- Holds a small servo motor in a robot's wrist, lets its belt be tensioned, and carries four cable plugs.
- Datum: the motor's shaft in its nominal place; x points away from the driven pulley.
- Motor: 40 mm frame, 30 mm pilot, four 4.5 mm through holes on a 46 mm circle at 45°, screwed from the motor's side.
- Housing ledge: M4 threads at x = −14 and 6, y = ±41. The motor hangs through a window from x = −22 to 89, y = ±36.6.
- Walls: x = −27 and 92, y = ±46.
- The wrist's other motor ends under the plugs, 4 mm below the ledge's face: x = 22 to 82, y = ±30.
- Belt adjustment: ±1.5 mm along x. Working pull 69 N.
- Plugs: two 12 mm wide, two 8 mm, up to 32 mm long along y. Their snap pegs suit 5 mm holes in 4.8 mm sheet. Their cables, up to 5 mm thick, drop through the window at both ends.
- The motor's pulley is 35 mm across.
- Closed, dry space; 1,000 a year.

The plugs' pegs ask for 4.8 mm sheet, and 4.76 mm steel also gives an M4 thread nearly seven turns, enough for the motor's four screws. So one flat laser-cut piece of S355 can do all three jobs, tapped and zinc plated.

A 30.3 mm hole takes the motor's pilot. Four slots, 4.5 mm wide with 3 mm of travel, let plate and motor slide together to tension the belt. The wings that hold them reach y = ±45.4, just inside the walls.

A tongue runs out to x = 72 for the plugs, with peg holes at 28, 40, 52 and 64 mm. A wide plug sits at each end and the narrow ones between, which leaves at least 2 mm from plug to plug. The first stays over 4 mm clear of the pulley.

The tongue is only 18 mm wide. The plugs overhang it, and their cables run out above the other motor's end. Between that motor and the window's edge 6.6 mm stays open on each side, so the 5 mm cables drop through side by side along x, never two deep.

The model, in build123d:

```python
"""Flange motor plate."""

import math
from collections import namedtuple
from build123d import *

X = Vector(1, 0, 0)
Z = Vector(0, 0, 1)
CUT = Mode.SUBTRACT
LEAD_IN = 0.5
PLATE = 4.76
PITCH = {3: 0.5, 4: 0.7, 5: 0.8, 6: 1, 8: 1.25, 10: 1.5, 12: 1.75}
CLEARANCE = {3: 3.4, 4: 4.5, 5: 5.5, 6: 6.6, 8: 9, 10: 11}
Motor = namedtuple("Motor", "label name frame pilot circle hole screw flange body length shaft shaft_length key torque peak grams plugs")
Plug = namedtuple("Plug", "along across size reach outlet cable")  # behind the flange, beside the middle, ..., the cable's height and diameter
MOTOR_40 = Motor("Motor 100 W", "AC servo motor 100 W 200 V, 40 frame", 40, 30, 46, 4.5, 4, 6, 86, 108, 8, 25, 3, 0.32, 1.1, 700,
                 (Plug(38, 0, 12, 26, 23, 5), Plug(94, 0, 12, 26, 23, 4.5)))
PLATE_SCREWS, PLATE_SCREW_Z, PLATE_HALF, PLATE_SLOT = (-14, 6), 41, 45.4, 3
WRIST_PLUGS, PLUG_PEG = {("Power", 6): 28, ("Encoder", 6): 40, ("Encoder", 5): 52, ("Power", 5): 64}, 5  # x of each peg hole from this motor's shaft; 6 marks this motor's plugs, 5 those of the wrist's other motor


def polar(radius, angle):
    return (radius * math.cos(math.radians(angle)), radius * math.sin(math.radians(angle)))


def circle_of(count, diameter, start=0.0):
    return [polar(diameter / 2, start + 360 * k / count) for k in range(count)]


def mirrored(upper):
    return [*upper, *((x, -y) for x, y in reversed(upper) if y)]


def motor_holes(m):
    return circle_of(4, m.circle, 45)


Side = namedtuple("Side", "plane features")
Recess = namedtuple("Recess", "name d top floor rough fit at sized lead", defaults=(0, False, (0, 0), True, LEAD_IN))  # rough: the hole that is there before
LineBore = namedtuple("LineBore", "name d top floor")  # a seat that was roughed from the far side is sized from this one
Spigot = namedtuple("Spigot", "name d outer top floor lead", defaults=(0,))  # a ring is cut away round d; lead: the length of a 30 degree lead-in
Rim = namedtuple("Rim", "name d cutter block top floor")  # cut to d all round, but for a block on -x
Pocket = namedtuple("Pocket", "name corners radius top floor")
Slot = namedtuple("Slot", "name points width top floor")
BackFace = namedtuple("BackFace", "name d top floor hole")  # the far end of a hole is faced through it
BackSeats = namedtuple("BackSeats", "name points d top floor hole")  # the same, for the seats of screws
Holes = namedtuple("Holes", "name kind points d top depth pitch", defaults=(None,))  # kind: drilled, tapped, reamed, flat or sunk


def tap_drill(h):
    """Diameter and depth of the hole that is drilled for a thread."""
    pitch = h.pitch or PITCH[h.d]
    return round(h.d - pitch + 0.001, 1), h.depth + 2.5 * pitch


def drill_point(d):
    return d / 2 / math.tan(math.radians(59))


def turned(points):
    """A solid of revolution about z from (radius, z) corners."""
    points = [p for p, q in zip(points, points[1:] + points[:1]) if math.dist(p, q) > 1e-6]
    return Solid.revolve(Face(Wire.make_polygon([(r, 0, z) for r, z in points])), 360, Axis.Z)


def rod(d, z0, z1, at=(0, 0)):
    return Solid.make_cylinder(d / 2, abs(z1 - z0), Plane((*at, min(z0, z1))))


def outline(points, radius=0):
    """A polygon with round corners; radius: one for all, or {index of the corner: radius}."""
    wire = Wire.make_polygon(points)
    face = Face(wire) if Face(wire).normal_at().Z > 0 else Face(Wire.make_polygon(points[::-1]))
    if not isinstance(radius, dict):
        return face.fillet_2d(radius, face.vertices()) if radius else face
    for k, r in radius.items():
        face = face.fillet_2d(r, [face.vertices().sort_by_distance((*points[k], 0))[0]])
    return face


def disc(d, at=(0, 0)):
    return Face(Wire.make_circle(d / 2, Plane((*at, 0))))


def belt_shape(r0, r1, span):
    """Two circles, at the origin and at (span, 0), and the tangents that join them."""
    a = math.degrees(math.acos((r0 - r1) / span))
    p, q = Vector(*polar(r0, a)), Vector(*polar(r1, a)) + X * span
    low = lambda v: Vector(v.X, -v.Y)
    return Face(Wire([Edge.make_line(q, p), Edge.make_three_point_arc(p, (-r0, 0), low(p)), Edge.make_line(low(p), low(q)),
                      Edge.make_three_point_arc(low(q), (span + r1, 0), q)]))


def slot(start, end, width):
    way = Vector(*end) - Vector(*start)
    return Pos(*start) * Rot(0, 0, math.degrees(math.atan2(way.Y, way.X))) * belt_shape(width / 2, width / 2, way.length)


def sector(inner, outer, half, radius, middle=0):
    """A part of a ring, with round corners."""
    arcs = [Edge.make_three_point_arc(*(polar(r, middle + way * k * half) for k in (-1, 0, 1))) for r, way in ((outer, 1), (inner, -1))]
    face = Face(Wire([arcs[0], Edge.make_line(arcs[0] @ 1, arcs[1] @ 0), arcs[1], Edge.make_line(arcs[1] @ 1, arcs[0] @ 0)]))
    return face.fillet_2d(radius, face.vertices()) if radius else face


def prism(face, z0, z1):
    return Solid.extrude(face.moved(Pos(0, 0, z0)), Z * (z1 - z0))


def rim_end(f):
    """The angle from +x at which the cutter stops beside the block."""
    return 180 - math.degrees(math.asin((f.block + f.cutter) / (f.d + f.cutter)))


def cutters(f):
    """What a machined feature takes away."""
    if isinstance(f, Recess):
        r, c = f.d / 2, f.lead * f.fit
        return [Pos(*f.at) * turned([(0, f.floor), (r, f.floor), (r, f.top - c), (r + c, f.top), (0, f.top)])]
    if isinstance(f, Spigot):
        r, c = f.d / 2, f.lead * math.tan(math.radians(30))
        return [turned([(r, f.floor), (f.outer / 2, f.floor), (f.outer / 2, f.top), (r - c, f.top), (r, f.top - f.lead)])]
    if isinstance(f, Rim):
        ends = [rod(f.cutter, f.floor, f.top, polar((f.d + f.cutter) / 2, way * rim_end(f))) for way in (1, -1)]
        return [prism(sector(f.d / 2, f.d / 2 + f.cutter, rim_end(f), 0), f.floor, f.top), *ends]
    if isinstance(f, Slot):
        return [prism(slot(*f.points, f.width), f.floor, f.top)]
    if isinstance(f, Pocket):
        return [prism(outline(f.corners, f.radius), f.floor, f.top)]
    if isinstance(f, (BackFace, LineBore)):
        return [rod(f.d, f.floor, f.top)]
    if isinstance(f, BackSeats):
        return [rod(f.d, f.floor, f.top, p) for p in f.points]
    r, end = f.d / 2, f.top - f.depth
    if f.kind == "tapped":
        d, depth = tap_drill(f)
        shape = [(r, f.top), (r, end), (d / 2, end), (d / 2, f.top - depth), (0, f.top - depth - drill_point(d))]
    elif f.kind == "sunk":
        shape = [(r, f.top), (0, f.top - r)]
    else:
        shape = [(r, f.top), (r, end), (0, end - drill_point(f.d) * (f.kind != "flat"))]
    hole = turned([(0, f.top), *shape])
    return [Pos(*p) * hole for p in f.points]


def machine(*sides):
    """Cuts the features of these sides from the part that is being built."""
    for side in sides:
        for feature in side.features:
            add([side.plane * tool for tool in cutters(feature)], mode=CUT, clean=False)


def flat_piece(face, thickness, *openings, threads=None):
    with BuildPart() as piece:
        extrude(face.cut(*openings) if openings else face, amount=thickness, dir=Z)
        if threads:
            machine(threads)
    return piece.part


def holes(points, d):
    return [disc(d, p) for p in points]


def plate_threads(m):
    return Side(Plane.XY.offset(PLATE), [Holes("motor screws", "tapped", motor_holes(m), m.screw, 0, PLATE + 2)])


m = MOTOR_40
plugs = list(WRIST_PLUGS.values())

w = m.frame / 2 + 2
tongue = [(plugs[-1] + 8, 9), (w, 9)] if plugs else []
edge = mirrored([*tongue, (w, 30), (PLATE_SCREWS[1] + 7, PLATE_HALF), (PLATE_SCREWS[0] - 7, PLATE_HALF), (-w - 0.1, 30)])
slots = [slot((dx - PLATE_SLOT / 2, way * PLATE_SCREW_Z), (dx + PLATE_SLOT / 2, way * PLATE_SCREW_Z), CLEARANCE[4]) for dx in PLATE_SCREWS for way in (1, -1)]

result = flat_piece(outline(edge, 2), PLATE, disc(m.pilot + 0.3), *slots, *holes([(x, 0) for x in plugs], PLUG_PEG), threads=plate_threads(m))
```
